Each running wheel of a rail-hung feed wagon turns on a fixed stub axle that stands out from one side of an 8 mm trolley plate. The plate has a reamed 16 mm hole. Measured from its inner face, two 6204 bearings (20 × 47 × 14 mm) sit side by side from 6 to 34 mm, and the rail's web is 43.6 mm away. In normal running the wheel carries up to 1.5 kN, which may act as far as 34 mm from the plate. The axle must be fixed from the plate's outer side, because the web blocks the inner one. Barn air is damp, and the yearly need is 240.

This is a short cantilever that must locate two bearings and be held from one end only. It is turned from C45 in one stepped profile and zinc plated, with the fits masked.

A 15.97 mm spigot enters the plate. It is 7.5 mm long, shorter than the plate is thick, so an M10 screw and washer clamp the plate and not the spigot's end. A 26 mm collar, 6 mm long, seats on the plate and backs the inner ring. The bearing seat is 20.01 mm for a light press fit, and a 1.3 mm groove takes a standard 20 mm circlip. The end stops 38 mm from the plate, 5.6 mm short of the web.

The weakest section is the spigot round its M10 thread: 1500 N × 34 mm/338 mm³ = 151 MPa, about half of C45's yield.

The model, in CadQuery:

```python
"""Wheel axle, along Z from the spigot's outer end; the plate's inner face lies at z = 7.5."""

from math import radians, tan
import cadquery as cq

PITCH = {3: 0.5, 5: 0.8, 6: 1, 8: 1.25, 10: 1.5, 12: 1.75, 16: 2}
SLIP = 0.03  # taken off a shaft that slides into its bore
EDGE_BREAK = 0.5
BEARING_BORE = 20
BEARING_W = 14
AXLE_SPIGOT = 16
WHEEL_AXLE = [(AXLE_SPIGOT - SLIP, 7.5), (26, 6), (BEARING_BORE + 0.01, 2 * BEARING_W), (19, 1.3), (BEARING_BORE + 0.01, 2.7)]
AXLE_THREAD = (10, 21)


def spin(outline):
    """Revolves (radius, height) points about Z."""
    return cq.Workplane("XZ").polyline(outline).close().revolve(360, (0, 0), (0, 1))


def overall(steps):
    return sum(length for _, length in steps)


def is_groove(steps, k):
    return 0 < k < len(steps) - 1 and steps[k][0] < min(steps[k - 1][0], steps[k + 1][0])


def contour(steps):
    """(radius, height) along a stepped shaft; outside corners are chamfered, except beside a circlip groove."""
    points, z = [], 0
    for k, (diameter, length) in enumerate(steps):
        r = diameter / 2
        free = [not 0 <= n < len(steps) or steps[n][0] < diameter and not is_groove(steps, n) for n in (k - 1, k + 1)]
        points += [(r - EDGE_BREAK, z), (r, z + EDGE_BREAK)] if free[0] else [(r, z)]
        z += length
        points += [(r, z - EDGE_BREAK), (r - EDGE_BREAK, z)] if free[1] else [(r, z)]
    return points


def shaft(steps):
    return spin([(0, 0), *contour(steps), (0, overall(steps))])


def drilled_depth(size, depth):
    return depth + 3 * PITCH[size]


def tapped(size, depth):
    """The cutter for a blind tapped hole that goes in along +Z from z = 0."""
    core, deep = (size - PITCH[size]) / 2, drilled_depth(size, depth)
    return spin([(0, 0), (size / 2, 0), (size / 2, depth), (core, depth), (core, deep), (0, deep + core * tan(radians(20)))])


result = shaft(WHEEL_AXLE).cut(tapped(*AXLE_THREAD))
```
